Datum: where the joint's axis (z, toward the cap) crosses the arm's axis (x). Sizes in mm.

- Job: hold a robot joint's drive and carry an arm tube square to it.
- Drive: a ring of lobes 90.9 across, back faces at z -34, with nine M4 threads (3.8 kN each) and a 3 mm dowel on an 82 circle, dowel toward +x. Behind it a 74 body runs on toward the cap.
- Turning seam: a seal ring, 90.2 to 95.8, rubs on the end face at z -62.
- Cap: 98 across, seated at z 67; 94 inside, three barbs reaching in to 92.6, and a 91 × 1.5 O-ring.
- Tube: 98 outside, bored 93.5 for 26, end at x 58; 4 mm cross pin 12.5 further on, on the cap's side.
- A 3.8 mm cable bundle passes from the cap's end into the tube.
- Stop torque 138 N m; IP54; 2,000 a year.

A hollow T with two machined axes is a casting's job: A356 in a gravity die, with a sand core for the crossing rooms. The bores, the faces and the spigot are then milled.

The barrel is 98 outside and 90 inside, which leaves 4 mm of wall and 8 mm beside the 74 body for the cables. The seam end is opened to 91 to centre the lobes.

They stop against a shelf 7 thick, drilled for nine screws and the dowel. All the screws go in from the cap's end, so none shows outside. By friction they hold 9 × 3.8 × 0.12 × 41 = 168 N m, more than the 138 asked.

Toward the arm, the port ends in a spigot 93.4 across and 25 long, which leaves 0.05 all round for glue. It is bored to 86, so the harness passes. A 7 mm fillet blends port and barrel.

The cap's end is a lip 93.5 across and 7 high, with one groove for the barbs and one for the O-ring.

The part in CadQuery (millimetres):

```python
"""Large arm housing."""

import math
import cadquery as cq

CLEAR = {2: 2.4, 2.5: 2.9, 3: 3.4, 4: 4.5, 5: 5.5, 6: 6.6}
BOND = 0.05
PRESS = 0.02
EDGE, LEAD = 0.3, 0.5  # broken edge, lead-in
DOWEL = 3
DOWEL_LENGTH = 8
TUBE_WALL, SPIGOT_LENGTH, TUBE_PIN = 2.5, 25, 4
WALL, SEAM = 4, 3
PORT_TAPER = 1  # on the radius, from the port's face to the joint's axis
CAP_WALL = 2
LIP, LIP_PLAY = 7, 0.25  # the housing's lip inside the cap
CAP_GLAND_WIDTH = 2
CAP_GLAND = 1.1
SNAP_AT = 0.8
SNAP_WIDTH = 1.5
BARB = 0.45
CAP_GLAND_AT = 3.3
CORE_ROUND = 2.5


class Size:
    """One size of joint. Stations (at_...) run along its axis toward the cap, from the drive's front face at z = -reach."""

    def __init__(self, od, front, back, port, blend, screw, screws, circle, flange, shelf, lobe, roller_width, cartridge):
        self.od, self.front, self.back, self.port, self.blend = od, front, back, port, blend
        self.screw, self.screws, self.circle = screw, screws, circle
        self.flange, self.shelf, self.lobe = flange, shelf, lobe
        self.roller_width, self.cartridge = roller_width, cartridge
        self.reach = self.front + SEAM
        self.bore = self.od - 2 * WALL
        self.seat = self.bore + 1
        self.lip = self.od - 2 * (CAP_WALL + LIP_PLAY)
        self.tube_seat, self.core = self.od - 2 * TUBE_WALL + 0.5, self.bore - 4
        self.spigot = self.tube_seat - 2 * BOND
        self.at_case = self.flange + self.roller_width
        self.at_lobes = self.at_case + 3
        self.at_shelf = self.at_lobes + self.lobe


LARGE = Size(
    od=98, front=62, back=67, port=58, blend=7,
    screw=4, screws=10, circle=82, flange=6, shelf=7, lobe=8,
    roller_width=14, cartridge=74,
)


def polar(radius, angle):
    return radius * math.cos(math.radians(angle)), radius * math.sin(math.radians(angle))


def circle(d, count, start=0):
    return [polar(d / 2, start + k * 360 / count) for k in range(count)]


def slope(angle):
    return math.tan(math.radians(angle))


def chamfered(corners):
    """An outline of (r, z) corners; a third number chamfers that corner."""
    points = []
    for before, (r, z, *size), after in zip([corners[-1], *corners], corners, [*corners[1:], corners[0]]):
        for other in (before, after) if size else ():
            part = size[0] / math.dist((r, z), other[:2])
            points.append((r + (other[0] - r) * part, z + (other[1] - z) * part))
        if not size:
            points.append((r, z))
    return points


def port_plane(x):
    return cq.Plane(origin=(x, 0, 0), xDir=(0, 0, -1), normal=(1, 0, 0))


def tee(j, front, back):
    """The skin of a housing: barrel, port and the blend between them."""
    port = (
        cq.Workplane("XZ")
        .polyline([(0, 0), (j.port, 0), (j.port, j.od / 2), (0, j.od / 2 - PORT_TAPER)])
        .close()
        .revolve(360, (0, 0, 0), (1, 0, 0))
    )
    return (
        cq.Workplane("XY", origin=(0, 0, -front))
        .circle(j.od / 2)
        .extrude(front + back)
        .rotate((0, 0, 0), (0, 0, 1), 180)
        .union(port)
        .edges()
        .filter(lambda e: e.geomType() not in ("LINE", "CIRCLE"))
        .fillet(j.blend)
    )


def port_room(j, length):
    """The cored room in the port. Its floor lies just above the shelf."""
    floor = j.at_shelf + j.shelf - j.reach + 1.5
    section = (
        cq.Sketch()
        .circle(j.core / 2)
        .push([(j.od / 2 - floor, 0)])
        .rect(j.od, j.od, mode="s")
        .reset()
        .vertices()
        .fillet(CORE_ROUND)
        .reset()
    )
    return cq.Workplane(port_plane(0)).placeSketch(section).extrude(length)


def housing_outline(j):
    """The turned faces: seat for the gear case, shelf, bore, and the lip with its snap and O-ring grooves."""
    shelf, lip, top, hole = j.at_shelf - j.reach, j.lip / 2, j.back + LIP, j.cartridge / 2 + 0.3

    def groove(root, start, width):
        return [(lip, j.back + start), (root, j.back + start), (root, j.back + start + width), (lip, j.back + start + width)]

    return [(j.seat / 2, -j.front, LEAD), (j.od, -j.front), (j.od, j.back), (lip, j.back),
            *groove(lip - BARB - 0.15, SNAP_AT, SNAP_WIDTH), *groove(lip + LIP_PLAY - CAP_GLAND, CAP_GLAND_AT, CAP_GLAND_WIDTH),
            (lip, top - 1), (lip - slope(30), top), (j.bore / 2, top, EDGE), (j.bore / 2, shelf + j.shelf),
            (hole, shelf + j.shelf), (hole, shelf, LEAD), (j.seat / 2, shelf)]


def barrel(j):
    """A housing with its port still solid."""
    dowel, *screws = circle(j.circle, j.screws)
    turned = (
        cq.Workplane("XZ")
        .polyline(chamfered(housing_outline(j)))
        .close()
        .revolve(360, (0, 0, 0), (0, 1, 0))
        .rotate((0, 0, 0), (0, 0, 1), 180)
    )
    shelf = cq.Workplane("XY", origin=(0, 0, j.at_shelf - j.reach))
    screw_holes = shelf.pushPoints(screws).circle(CLEAR[j.screw] / 2).extrude(j.shelf)
    dowel_hole = shelf.pushPoints([dowel]).circle(DOWEL / 2 + 0.05).extrude(j.shelf)
    return tee(j, j.front + 1, j.back + LIP + 1).intersect(turned).cut(screw_holes).cut(dowel_hole)


def spigot(j):
    """The solid end of a casting that an arm tube slides over, with the hole for its cross pin."""
    pin_hole = (
        cq.Workplane("XY", origin=(j.port + SPIGOT_LENGTH / 2, 0, j.od / 2))
        .circle((TUBE_PIN - PRESS) / 2)
        .extrude(-DOWEL_LENGTH)
    )
    return (
        cq.Workplane(port_plane(j.port))
        .circle(j.spigot / 2)
        .extrude(SPIGOT_LENGTH)
        .faces(">X")
        .chamfer(LEAD)
        .cut(pin_hole)
    )


SPIGOT_BORED = SPIGOT_LENGTH + 5
j = LARGE

spigot_bore = cq.Workplane(port_plane(j.port + SPIGOT_LENGTH)).circle(j.core / 2).extrude(-SPIGOT_BORED)

result = (
    barrel(j)
    .union(spigot(j))
    .cut(port_room(j, j.port + SPIGOT_LENGTH + 1))
    .cut(spigot_bore)
)
```
